Design the piece that holds the burning fuel up off the floor of a bee smoker's can, so that air can spread beneath it. Heights are from the can's inside floor.

- The can's bore is 50.6 mm in radius and narrows to 50.4 mm at the mouth. The piece goes in by hand and must drop out with the ash when the can is turned over.
- An air inlet tube, 19 mm outside and 18 mm in bore, enters level with its centre 19.5 mm up. It reaches in to 36 mm from the can's axis. Where it meets the wall it has a bead 21 mm across.
- The piece may be dropped in at any angle and must still settle on the floor.
- Air openings: at least four times the inlet's area.
- Fuel pieces of 6 mm and more stay on top.
- Load: 3 N of fuel, and 30 N when it is tamped, at about 500 °C.
- 30,000 pieces a year.

It has to be loose, so I make it a pierced disc on its own legs, all from one blank of 0.61 mm stainless 304, which stands the fire. A die pierces and blanks it flat, and the three legs are bent down.

The disc's radius is 49 mm, 1.4 mm less than the mouth, so it drops out with the ash. Its underside stands 34.6 mm up, 4.6 mm above the inlet's bead. The 61 holes of 5 mm hold back 6 mm fuel and add up to 1,198 mm², 4.7 times the inlet's 254 mm². The narrowest webs are 4 mm, wide enough for the die.

The legs are 12 mm wide and stand near the rim. Their lower corners are rounded to 5 mm, which leaves only 2 mm of flat: a leg that lands on the round tube slides off it, at worst after a nudge. Reliefs of 1.5 mm beside each leg free the bend. Under 33 N each leg carries 11 N, about 9 MPa on the 2 × 0.61 mm flat at its foot. The disc is worked harder. With the load spread over it, the section 10 mm from the centre towards a leg bends under 11 × 37.5 − 200 = 213 N·mm, where the 200 is from the load beyond that section. On the 71 mm of metal left between the holes that is 213 / (71 × 0.61² / 6), about 48 MPa on average, roughly half the proof stress of 304 at 500 °C, so it holds.

CAD program (FreeCAD, mm):

```python
"""Grate. z = 0 is the disc's underside; the can's inside floor is at z = -34.62."""

import math

import FreeCAD as App
import Part
from FreeCAD import Vector

SHEET = 0.38  # the can's bottom; GRATE_H is measured from its underside
PLATE = 0.61  # the grate's own sheet
GRATE_R, GRATE_H, GRATE_HOLE = 49, 35, 5
GRATE_RINGS = [(0, 1), (10, 6), (20, 12), (30, 18), (39, 24)]  # radius, holes
LEGS, LEG_W, LEG_R, LEG_BEND, LEG_RELIEF = 3, 12, 47.5, 1, 1.5
LEG_END_R = 5  # a leg that lands on the inlet tube slides off it

Z_AXIS = Vector(0, 0, 1)


def polar(length, angle):
    a = math.radians(angle)
    return (length * math.cos(a), length * math.sin(a))


def ring_holes(rings):
    return [polar(r, 360 * k / n) for r, n in rings for k in range(n)]


def around(shape):
    return [shape.rotated(Vector(0, 0, 0), Z_AXIS, 360 * k / LEGS) for k in range(LEGS)]


def grate_plate():
    slot_w = LEG_W + 2 * LEG_RELIEF
    slot = Part.makeBox(LEG_W, slot_w, PLATE + 2, Vector(LEG_R - 2 * LEG_BEND, -slot_w / 2, -1))
    return Part.makeCylinder(GRATE_R, PLATE).cut(around(slot))


leg_root = LEG_R - 2 * LEG_BEND
leg_in, leg_out = LEG_R - PLATE / 2, LEG_R + PLATE / 2
bend_x, bend_z = LEG_R - LEG_BEND, PLATE / 2 - LEG_BEND
leg_tip = SHEET - GRATE_H


def leg_point(x, z):
    return Vector(x, -LEG_W / 2, z)


def line(a, b):
    return Part.LineSegment(leg_point(*a), leg_point(*b)).toShape()


def bend(a, b, radius):
    dx, dz = polar(radius, 45)
    middle = leg_point(bend_x + dx, bend_z + dz)
    return Part.Arc(leg_point(*a), middle, leg_point(*b)).toShape()


profile = Part.Wire([
    line((leg_root, 0), (bend_x, 0)),
    bend((bend_x, 0), (leg_in, bend_z), leg_in - bend_x),
    line((leg_in, bend_z), (leg_in, leg_tip)),
    line((leg_in, leg_tip), (leg_out, leg_tip)),
    line((leg_out, leg_tip), (leg_out, bend_z)),
    bend((leg_out, bend_z), (bend_x, PLATE), leg_out - bend_x),
    line((bend_x, PLATE), (leg_root, PLATE)),
    line((leg_root, PLATE), (leg_root, 0)),
])
leg = Part.Face(profile).extrude(Vector(0, LEG_W, 0))
tip_corners = [
    e for e in leg.Edges
    if abs(e.CenterOfMass.z - leg_tip) < 1e-4 and abs(abs(e.CenterOfMass.y) - LEG_W / 2) < 1e-4
]
leg = leg.makeFillet(LEG_END_R, tip_corners)

holes = [
    Part.makeCylinder(GRATE_HOLE / 2, PLATE + 2, Vector(x, y, -1))
    for x, y in ring_holes(GRATE_RINGS)
]
grate = grate_plate().cut(holes)
grate = grate.fuse(around(leg)).removeSplitter()

result = grate
Part.show(result)
```
